This is the foot of a laboratory bench stand. A 12 mm upright rod screws into it and carries clamps and rings.

- Rod foot: M10 × 1.5, 13.5 mm long below a 12 mm shoulder; the 2.65 mm next to the shoulder is undercut. The shoulder must seat square, and the foot must not touch the bench.
- Rings carry 10 N centred 106 mm from the rod's axis. The largest reaches 154 mm. Turned inward, it must lie wholly above the foot.
- Rod and fittings weigh 1.5 kg, with their centre of mass about 330 mm above the bench. The empty stand must stay up on a 10° slope.
- Footprint at most 240 × 160 mm; mass at most 1.4 kg.
- It stands on uneven benches and is wiped with water and ethanol.
- 20,000 a year.

The foot needs weight, a deep thread and a wide stance. Sand-cast iron gives all three in one piece, painted black.

It is 210 × 135 × 16 mm. The rod stands 62 mm off centre, so the largest ring ends 92 mm beyond centre, inside the edge at 105 mm. A hollow underside with 5 mm walls keeps the mass near 1.06 kg. With the 1.5 kg of rod and fittings, the centre of mass is about 196 mm up and the feet reach 66 mm to each side: it stays up to about 18°.

The skirt is arched 5.5 mm between the corners, so only the corners touch the bench. Its sides slope 28°, which also lets the pattern draw.

A 5 mm roof is too thin for the M10 foot. A pad below it gives 13.5 mm of thread and ends 2 mm above the bench. A 13 mm spot face, 0.5 mm deep, gives the shoulder a machined seat.

The model, in FreeCAD:

```python
"""Base."""

import FreeCAD as App
import Part
from FreeCAD import Vector
from math import cos, radians, tan

base_l, base_w, base_h = 210, 135, 16
skirt_lean, corner_r, edge_r, rim_r = 28, 3.5, 3, 1
base_wall, pad_d, pad_z = 5, 26, 2  # hollow underside with a pad for the thread
arch_h, foot_l, foot_h, toe_l = 5.5, 25, 2, 10
seat_d, seat_depth = 13, 0.5  # spot face under the rod
rod_x = 62
foot_d = 10


def skirt(inset):
    """The base's sloping block, less inset all round."""
    grow = rim_r / tan(radians(45 - skirt_lean / 2)) - rim_r - inset / cos(radians(skirt_lean))
    height = base_h - inset
    lean = height * tan(radians(skirt_lean))
    x, y = base_l / 2 + grow, base_w / 2 + grow
    # the wedge narrows along y, so stand it up
    block = Part.makeWedge(-x, 0, -y, -y + lean, -x + lean, x, height, y, y - lean, x - lean)
    block.rotate(Vector(0, 0, 0), Vector(1, 0, 0), 90)
    corners = [e for e in block.Edges if 0.01 < e.CenterOfMass.z < height - 0.01]
    block = block.makeFillet(corner_r, corners)
    top = [e for e in block.Edges if e.CenterOfMass.z > height - 0.01]
    return block.makeFillet(edge_r, top)


def base_casting():
    outer = skirt(0)
    body = outer.cut(skirt(base_wall))
    for side, turn in ((base_l / 2, 0), (base_w / 2, 90)):
        half = [(side - toe_l + 4, -1), (side - toe_l - 2, foot_h), (side - foot_l, foot_h), (side - foot_l - 3, arch_h)]
        outline = half + [(-x, z) for x, z in reversed(half)]
        points = [Vector(x, -base_l, z) for x, z in outline]
        arch = Part.Face(Part.makePolygon(points + points[:1])).extrude(Vector(0, 2 * base_l, 0))
        bends = [e for e in arch.Edges if abs(e.Length - 2 * base_l) < 0.01 and e.CenterOfMass.z > 0]
        arch = arch.makeFillet(3, bends)
        body = body.cut(arch.rotated(Vector(0, 0, 0), Vector(0, 0, 1), turn))

    slopes = Part.Shell([f for f in outer.Faces if 1 < f.CenterOfMass.z < base_h - edge_r])
    rim = []
    for e in body.Edges:
        middle = e.valueAt((e.FirstParameter + e.LastParameter) / 2)
        if middle.z < arch_h + 0.1 and slopes.distToShape(Part.Vertex(middle))[0] < 0.01:
            rim.append(e)
    body = body.makeFillet(rim_r, rim)

    pad = Part.makeCone(pad_d / 2 - 1, pad_d / 2, base_h - base_wall - pad_z, Vector(rod_x, 0, pad_z))
    body = body.fuse(pad).removeSplitter()
    root = [e for e in body.Edges if isinstance(e.Curve, Part.Circle) and abs(e.Curve.Radius - pad_d / 2) < 0.01]
    return body.makeFillet(edge_r, root)


hole = Part.makeCylinder(foot_d / 2, base_h, Vector(rod_x, 0, 0))
seat = Part.makeCylinder(seat_d / 2, seat_depth, Vector(rod_x, 0, base_h - seat_depth))

result = base_casting().cut(hole).cut(seat)
Part.show(result)
```
